A carry case has a door that swings down to the front, and this finger-operated latch in the door's top lip keeps it shut. Take the latch's pivot as datum: a fixed 3 mm pin running across the door, between cheeks 25.4 mm apart. The lip lies 13.5 to 17 mm above the pin. Its slot is 26 mm wide, starts 7.3 mm in front of the pin with 8 mm corner radii, and is open to the rear. The fixed keeper's rear face is 15.5 mm behind the pin and its top 5 mm above it, with a pocket behind reaching back to 26.5 mm. A spring of 5.6 mm outside and 4 mm inside diameter pushes rearward 5.5 mm above the pin, from a seat 19 mm in front of it, and gives 21 N at 16 mm length. The latch must open within 15° at under 6 N, snap shut by itself and run without grease; 30,000 are needed a year.

Acetal slides dry on the steel pin and over the keeper, so I mould the latch in it. The profile runs straight across the 24.6 mm width. The mould therefore parts through the middle, and two core pins form the 3.4 mm bore.

The hook hangs 1 mm behind the keeper and overlaps it by 3.2 mm. At 15° its tip has risen 4.2 mm, so it clears. Its rear face is bevelled, and the keeper lifts it as the door shuts.

The spring bears on a 3 mm web, over a peg that keeps it in place. Its moment is 21 × 5.5 = 116 N mm. The finger tab stands 9 mm above the lip, 26 mm above the pin. The finger draws on its rear edge, 24.6 mm above the pin, so a forward pull of 4.7 N opens the latch.

A tongue under the lip stops the latch when closed. The upper front corners are rounded to follow the slot, whose front edge stops the latch at 15°.

The model, in CadQuery:

```python
"""Catch, drawn in the carry case's frame: x runs across the door, y to the rear and z up.

The pivot pin's axis lies at y = 8, z = 337.
"""

from math import radians, tan
import cadquery as cq

DRAFT = 0.6  # moulded walls lean by this angle
LEAN = tan(radians(DRAFT))
TOP = 354
DOOR_T = 3.5
SLOT_W = 26
SLOT_R = 8
CATCH = (8, 337)
CATCH_W = 24.6
CATCH_PIN = 3
CATCH_SPRING_Z = 342.5
CATCH_WEB = 5
KEEPER_Y, KEEPER_TOP = 23.5, 342

y, z = CATCH
top, under, hook = TOP - 0.2, TOP - DOOR_T, KEEPER_Y + 1
profile = [
    (y, z + 1), (y, top - 2.8), (hook, top - 2.8), (hook, KEEPER_TOP - 3.2),
    (hook + 1, KEEPER_TOP - 3.2), (hook + 3, KEEPER_TOP + 1), (hook + 3, top - 0.5),
    (hook + 7.2, top + 7.8), (hook + 5, top + 9), (hook, top),
    (CATCH_WEB, top), (CATCH_WEB, under), (-1, under), (-1, under - 2.2),
    (CATCH_WEB, under - 2.2), (CATCH_WEB, z + 1),
]

# one half, with its pivot boss and pin hole
barrel = cq.Workplane("YZ", origin=(0, y, z)).circle(7 / 2).extrude(CATCH_W / 2, taper=DRAFT)
pin_hole = (
    cq.Workplane("ZY", origin=(CATCH_W / 2, y, z))
    .circle((CATCH_PIN + 0.4) / 2)
    .extrude(CATCH_W / 2, taper=DRAFT)
)
half = (
    cq.Workplane("YZ")
    .polyline(profile)
    .close()
    .extrude(CATCH_W / 2, taper=DRAFT)
    .union(barrel)
    .cut(pin_hole)
)

spring_peg = (
    cq.Workplane("XZ", origin=(0, CATCH_WEB + 0.5, CATCH_SPRING_Z))
    .circle(3.7 / 2)
    .extrude(2.5, taper=5)
)

# corners that follow the slot's round end
slot_y0, slot_y1 = CATCH_WEB - 0.02, 40
slot = (
    cq.Workplane("XY", origin=(0, (slot_y0 + slot_y1) / 2, under - 1))
    .rect(SLOT_W, slot_y1 - slot_y0)
    .extrude(TOP + 1 - (under - 1))
    .edges("|Z")
    .fillet(SLOT_R + 0.5)
)
low = under - 0.02 - SLOT_W / 2 * LEAN
corners = (
    cq.Workplane("XZ", origin=(0, CATCH_WEB + SLOT_R, 0))
    .polyline([(0, under - 0.02), (-SLOT_W / 2, low), (-SLOT_W / 2, TOP), (SLOT_W / 2, TOP), (SLOT_W / 2, low)])
    .close()
    .extrude(SLOT_R + 7)
    .cut(slot)
)

result = half.mirror("YZ", union=True).union(spring_peg).cut(corners)
```
